Design the right-hand rope drum's shell for a crane hoist. The rope is 12 mm, pulls 5.6 kN and must wind at a 160 mm radius, in one layer. The lift takes up 12.2 m of it, and three more turns always stay on. Distances count from the inner end. Three bought clamps hold the rope there, 30 degrees apart, each with an M12 bolt at 21 mm. They are shaped for a plain round land of 307 mm diameter and cover it from 2 to 43 mm. A disc of 279.6 mm is welded inside, from 115 to 125 mm, and 375 mm discs close both ends. Our lathe turns up to 340 mm. One per crane, 100 a year.

The rope needs 12.2 / (2π x 0.16) = 12.1 turns, and three more stay on: 15.1. At a pitch of 14 mm neighbouring turns lie 2 mm apart. Behind a 60 mm plain land, 220 mm of groove gives 15.7 turns, so the shell is 280 mm long.

I turn it from thick S355 tube, which welds well to the discs. The bore is 280 mm, a close fit on the inner disc. The outside is 317 mm and the right-hand groove 4.5 mm deep, which puts the rope's centre at 160 mm. The wall under the groove is 14 mm, and the rope squeezes it with 5,600 / (14 x 14) = 29 MPa.

The groove has a flat floor of 5.6 mm and straight flanks at 80 degrees, which a simple tool can cut. The rope bears on three lines, harder on it than a round seat would be. The land is 307 mm across, and its 13.5 mm wall holds the three M12 threads.

The part in build123d (millimetres):

```python
"""Right drum shell."""

import math
from build123d import *

X = Vector(1, 0, 0)
Z = Vector(0, 0, 1)


def row(first, pitch, count):
    return [first + k * pitch for k in range(count)]


ROPE_D = 12
ROPE_R = 160
DRUM_D = 317
DRUM_BORE = 280
DRUM_L = 280
DRUM_PITCH = 14
DRUM_GROOVE_FLOOR, DRUM_GROOVE_ANGLE = 5.6, 80  # not round: the rope bears on the floor and on both flanks
LAND_D, LAND_L = 307, 60  # a plain land for the clamps
ROPE_CLAMP_TURNS = row(0, 1 / 12, 3)
ROPE_CLAMP_Z = 21
ROPE_CLAMP_TOP = 175


def at(x=0, y=0, z=0, normal=Z, along=None):
    """A place whose z is normal. On upright faces its y points up, unless its x is given."""
    normal = Vector(normal)
    along = along or (X if abs(normal.Z) > 0.99 else Z.cross(normal))
    return Location(Plane((x, y, z), x_dir=along, z_dir=normal))


def blank(outline, *holes, corner=0):
    """A flat outline (corners, or a diameter) with sets of holes, each (diameter, centres)."""
    with BuildSketch() as sketch:
        if isinstance(outline, list):
            Polygon(*outline, align=None)
        else:
            Circle(outline / 2)
        if corner:
            fillet(sketch.vertices(), corner)
        for diameter, centres in holes:
            with Locations(*centres):
                Circle(diameter / 2, mode=Mode.SUBTRACT)
    return sketch.sketch


def middle(diameter):
    return diameter, [(0, 0)]


def rod(place, diameter, length):
    """A round body along the z of a place; a negative length goes in under it."""
    return Solid.make_cylinder(diameter / 2, abs(length), Plane(place * Pos(0, 0, min(length, 0))))


def rope_clamps(hand):
    """On top of each clamp of a right-hand (1) or left-hand (-1) drum; x runs along the drum."""
    return [Rot(0, 0, hand * 360 * turns) * at(ROPE_CLAMP_TOP, 0, ROPE_CLAMP_Z, X, Z) for turns in ROPE_CLAMP_TURNS]


def groove_turn():
    root, top = ROPE_R - ROPE_D / 2, DRUM_D / 2 + 0.3
    mouth = DRUM_GROOVE_FLOOR / 2 + (top - root) * math.tan(math.radians(DRUM_GROOVE_ANGLE / 2))
    section = blank([(root, -DRUM_GROOVE_FLOOR / 2), (top, -mouth), (top, mouth), (root, DRUM_GROOVE_FLOOR / 2)])
    with BuildPart() as part:
        with BuildLine() as path:
            Helix(DRUM_PITCH, DRUM_PITCH, root)
        sweep(Plane.XZ * section, path.wire(), is_frenet=True)
    return part.part


turn = groove_turn()
with BuildPart() as part:
    extrude(blank(DRUM_D, middle(DRUM_BORE)), DRUM_L)
    extrude(blank(DRUM_D, middle(LAND_D)), LAND_L, mode=Mode.SUBTRACT)
    for z in range(LAND_L - DRUM_PITCH, DRUM_L + DRUM_PITCH, DRUM_PITCH):
        add(Pos(0, 0, z) * turn, mode=Mode.SUBTRACT)
    add([rod(clamp, 12, -ROPE_CLAMP_TOP / 2) for clamp in rope_clamps(1)], mode=Mode.SUBTRACT)

result = part.part
```
